The head of a small camera quadcopter needs an upper cover that shelters a satellite receiver and continues the line of the battery behind it; 50,000 are needed a year, for dry outdoor use and with no flight load. With x from the centreline, y forward and z up from the seam, it closes on a frame rim 1.2 mm thick, whose half width grows from 29 mm at y = 34.8 to 37.8 mm at y = 62 to 80. The front arms' openings break it on both sides from y = 36 to 65, and it stops at y = 99, where a bezel goes on under the head's rounded nose, whose tip lies at y = 113.8. The battery's front face, which rises to 20 mm above the seam, stands at y = 34.4. Screws of 2 mm come up from below at (±30.8, 86, 0) and (0, 51.5, 9), the 9 g receiver hangs by its ears at (±15.5, 71, 8) and must see the sky, and two cameras looking forward from (±29.6, 107, −5.4) need shade from above.

The receiver rules out metal, so the cover is moulded in PC-ABS, which radio passes through. It is a crowned shell with 1.2 mm walls and a closed rear face. Its spine rises to 20 mm above the seam near the back, to meet the battery's line.

All fastening hangs inside, so the outer skin shows no screws. Three posts take the cover screws and two the receiver. They are 4.2 mm across at the tip with 1.6 mm pilot holes, in which 2 mm screws cut their own thread.

The screws alone would let the thin side walls spread. Three ribs on each side, 1 mm thick, therefore reach 1.5 mm below the seam inside the frame's rim, which stops them once the walls have spread by the ribs' play of 0.2 to 0.4 mm.

Over each camera a brow 1.4 mm high stands out from the curved nose as a shade. It reaches y = 111, 4 mm past the lens; a brow that ended at y = 106.9, 0.1 mm behind the lens's front, would let in any sun that stands ahead. With its underside 5.4 mm above the lens's axis, it keeps sun higher than 53° off the lens's middle. On the outer side it also reaches 4 mm from the axis, so that this holds too for sun that stands ahead and to the side. Walls, posts and ribs all draw along z, so the mould needs no slides.

CAD program (FreeCAD, mm):

```python
"""Top cover. The head's crown, with its spine running into the battery.

Here z = 0 is the floor under the aircraft; the seam lies at z = 75.
"""

import FreeCAD as App
import Part
from FreeCAD import Vector
from math import cos, hypot, pi, radians, sin, tan

WALL, DRAFT, RIB_DRAFT = 1.2, 1, 0.6
BOSS_D = 4.2
PILOT_D = 1.6
HEAD_SEAM = 75
OVER_ALL = 96
NOSE = 113.8
HEAD_ROWS = [(34.8, 29.1, 14.5, 5.4, 3.5), (37.5, 30.9, 13.5, 6.5, 3.8), (40, 33.9, 12.6, 7.4, 4.1), (42.5, 36.2, 12.2, 7.8, 4.4), (47, 37.3, 12, 8, 4.5),
             (62, 37.8, 12, 7.5, 4.5), (80, 37.8, 11.7, 5.5, 4.3), (96, 36.3, 11, 3, 3.8), (NOSE, 35.6, 10, 0.6, 2.8)]
NOSE_END = (17, 1.75, 17, 2.4)
SPINE_W = 30
TOP_SCREWS = [(30.8, 86, HEAD_SEAM), (-30.8, 86, HEAD_SEAM), (0, 51.5, 84)]  # x, y, height of the joint
COVER_RIBS = [(68, 36.2), (78, 36.1), (93, 35)]  # y, reach
BROW = [(18, 100, 0), (33, 100, 0), (34, 110.7, 3), (26, 111.3, 12), (18, 108.8, 0)]  # reaches 4 mm past the lens's middle, ahead and outward
RECEIVER_Y, RECEIVER_Z, RECEIVER_EAR = 71, 82, 15.5


def both(shape):
    return [shape, shape.mirror(Vector(0, 0, 0), Vector(1, 0, 0))]


def oblong(x0, x1, y0, y1):
    return [(x0, y0, 0), (x1, y0, 0), (x1, y1, 0), (x0, y1, 0)]


def outline(corners, z=0, inset=0):
    """A closed wire through anticlockwise corners (x, y, radius), moved inward by inset."""
    points, turns = [Vector(x, y, z) for x, y, _ in corners], []
    for k, point in enumerate(points):
        come, go = (point - points[k - 1]).normalize(), (points[(k + 1) % len(points)] - point).normalize()
        tip = point + Vector(0, 0, 1).cross(come + go) * (inset / (1 + come.dot(go)))
        radius = corners[k][2] and max(corners[k][2] - (inset if come.cross(go).z > 0 else -inset), 0.2)
        half = come.getAngle(go) / 2
        reach = radius * tan(half)
        middle = tip + (go - come).normalize() * (radius / cos(half) - radius)
        turns.append((tip - come * reach, middle, tip + go * reach))
    edges = []
    for (start, middle, end), following in zip(turns, turns[1:] + turns[:1]):
        if start != end:
            edges.append(Part.Arc(start, middle, end).toShape())
        edges.append(Part.makeLine(end, following[0]))
    return Part.Wire(edges)


def prism(corners, z0, z1, draft=DRAFT):
    """A plan drawn from z0 to z1, narrowing by the draft (widening if that is negative)."""
    return Part.makeLoft([outline(corners, z0), outline(corners, z1, abs(z1 - z0) * tan(radians(draft)))], True, True)


def slab(x0, x1, y0, y1, z0, z1, draft=0):
    return prism(oblong(x0, x1, y0, y1), z0, z1, draft)


def post(x, y, d, z0, z1, draft=RIB_DRAFT):
    """A round of diameter d at z0 that narrows toward z1 by the draft."""
    base, length = Vector(x, y, z0), z1 - z0
    cone = Part.makeCone(d / 2, d / 2 - length * tan(radians(draft)), length, base)
    return cone.rotated(base, Vector(0, 0, 1), 53.13)  # keeps the seam off the x and y axes


def boss(x, y, tip, root, depth):
    """A screw boss with its pilot hole."""
    return post(x, y, BOSS_D, tip, root, -RIB_DRAFT).cut(post(x, y, PILOT_D, tip, tip + depth))


def softened(solid, radius):
    """The solid with the edges of its top rounded."""
    top = max(solid.Faces, key=lambda face: face.CenterOfMass.z)
    return solid.makeFillet(radius, top.Edges)


def bisect(values, value):
    """How many of the rising values lie at or below value."""
    return sum(1 for each in values if each <= value)


def eased(rows, y):
    """The sizes at y, on curves through the rows that never overshoot them."""
    k = min(max(bisect([row[0] for row in rows], y) - 1, 0), len(rows) - 2)
    step = rows[k + 1][0] - rows[k][0]
    t, sizes = (y - rows[k][0]) / step, []
    for i in range(1, len(rows[0])):
        rates = [(b[i] - a[i]) / (b[0] - a[0]) for a, b in zip(rows, rows[1:])]
        slopes = [rates[0], *(2 * p * q / (p + q) if p * q > 0 else 0 for p, q in zip(rates, rates[1:])), rates[-1]]
        sizes.append((1 - t) ** 2 * ((1 + 2 * t) * rows[k][i] + t * step * slopes[k]) + t * t * ((3 - 2 * t) * rows[k + 1][i] + (t - 1) * step * slopes[k + 1]))
    return sizes


def spaced(points, count):
    """Points at even steps along a fine polyline, with their other sizes."""
    run = [0]
    for a, b in zip(points, points[1:]):
        run.append(run[-1] + hypot(b[0] - a[0], b[1] - a[1]))
    picked = []
    for k in range(count):
        along = run[-1] * k / (count - 1)
        i = min(bisect(run, along), len(run) - 1) - 1
        picked.append([u + (v - u) * (along - run[i]) / (run[i + 1] - run[i]) for u, v in zip(points[i], points[i + 1])])
    return picked


def stations(rows, end, wall, count):
    """Sections of a crowned shell from its flat end to its rounded one, wall inside the skin."""
    start, stop = rows[0][0], rows[-1][0]
    fine = []
    length = stop - start - 2 * wall
    closing = lambda left, span, n: (1 - max(1 - left / span, 0) ** n) ** (1 / n)
    first = (1 - (1 - 0.1 ** end[1]) ** (1 / end[1])) * (end[0] - wall)
    for k in range(301):
        left = first + (length - first) * (1 - k / 300) ** 3
        y = stop - (wall + left)
        half, shoulder, spine, n = eased(rows, y)
        flare = (eased(rows, y + 0.1)[0] - half) / 0.1
        wide, high = closing(left, end[0] - wall, end[1]), closing(left, end[2] - wall, end[3])
        fine.append((y, (half - wall * hypot(1, flare)) * wide, (shoulder - wall) * high, spine * high, n, (SPINE_W - wall) * wide))
    return spaced(fine, count)


def spline(points, first, last):
    """A smooth cubic through the points at parameters 0, 1, 2 and on, with its first and last derivatives."""
    count = len(points)
    slopes, shares = [first], [0]
    for k in range(1, count - 1):
        shares.append(1 / (4 - shares[-1]))
        slopes.append(((points[k + 1] - points[k - 1]) * 3 - slopes[-1]) * shares[-1])
    slopes.append(last)
    for k in range(count - 2, 0, -1):
        slopes[k] = slopes[k] - slopes[k + 1] * shares[k]
    poles = [points[0], points[0] + first * (1 / 3)]
    for k in range(1, count - 1):
        poles.append(points[k] * 2 - points[k + 1] + (slopes[k] * 2 + slopes[k + 1]) * (1 / 3))
    poles += [points[-1] - last * (1 / 3), points[-1]]
    curve = Part.BSplineCurve()
    curve.buildFromPolesMultsKnots(poles, [4] + [1] * (count - 2) + [4], [float(k) for k in range(count)], False, 3)
    return curve.toShape()


def crown(rows, end, wall=0):
    """The skin of the head above its seam; with a wall, the room inside, which reaches below the seam."""
    lean, sections = tan(radians(DRAFT)), []
    under = 0.3 * bool(wall)
    for y, half, shoulder, spine, n, spine_w in stations(rows, end, wall, 36):
        fine = []
        for k in range(201):
            rise = sin(k * pi / 400) ** (2 / n)
            x = (half - min(0.03 * shoulder, 0.2 * half) * rise) * max(cos(k * pi / 400), 0) ** (2 / n)
            fine.append((x, (shoulder + under) * rise + spine * rise * max(1 - (x / spine_w) ** 3, 0) ** 2))
        side = spaced(fine, 11)[:-1]
        across = [*side, (0, shoulder + under + spine), *((-x, z) for x, z in reversed(side))]
        points = [Vector(x, y + lean * z, HEAD_SEAM - under + z) for x, z in across]
        step = (points[1] - points[0]).Length
        ways = [Vector(-0.04, lean * up, up).normalize() * step for up in (1, -1)]
        arch = spline(points, *ways)
        sections.append(Part.Wire([arch, Part.makeLine(points[-1], points[0])]))
    return Part.makeLoft(sections, True, False, False, 8)


def head(wall=0):
    return crown(HEAD_ROWS, NOSE_END, wall)


inside = head(WALL / 2)
cover = head()
cover = cover.fuse(both(softened(prism(BROW, HEAD_SEAM, HEAD_SEAM + 1.4, 8), 0.6))).removeSplitter()  # over the forward cameras
cover = cover.cut(head(WALL)).removeSplitter()
posts = [boss(x, y, tip, OVER_ALL, OVER_ALL - tip) for x, y, tip in TOP_SCREWS] + both(boss(RECEIVER_EAR, RECEIVER_Y, RECEIVER_Z + 1, OVER_ALL, 7.5))
cover = cover.fuse([each.common(inside) for each in posts]).removeSplitter()
for y, reach in COVER_RIBS:  # ribs that locate it in the frame
    tab = slab(reach - 2.2, reach, y - 0.5, y + 0.5, HEAD_SEAM + 0.5, HEAD_SEAM - 1.5, DRAFT)
    rib = slab(reach - 2.3, 40, y - 0.5, y + 0.5, HEAD_SEAM + 0.2, 90, -RIB_DRAFT).common(inside)
    cover = cover.fuse(both(rib.fuse(tab).removeSplitter())).removeSplitter()

result = cover
Part.show(result)
```
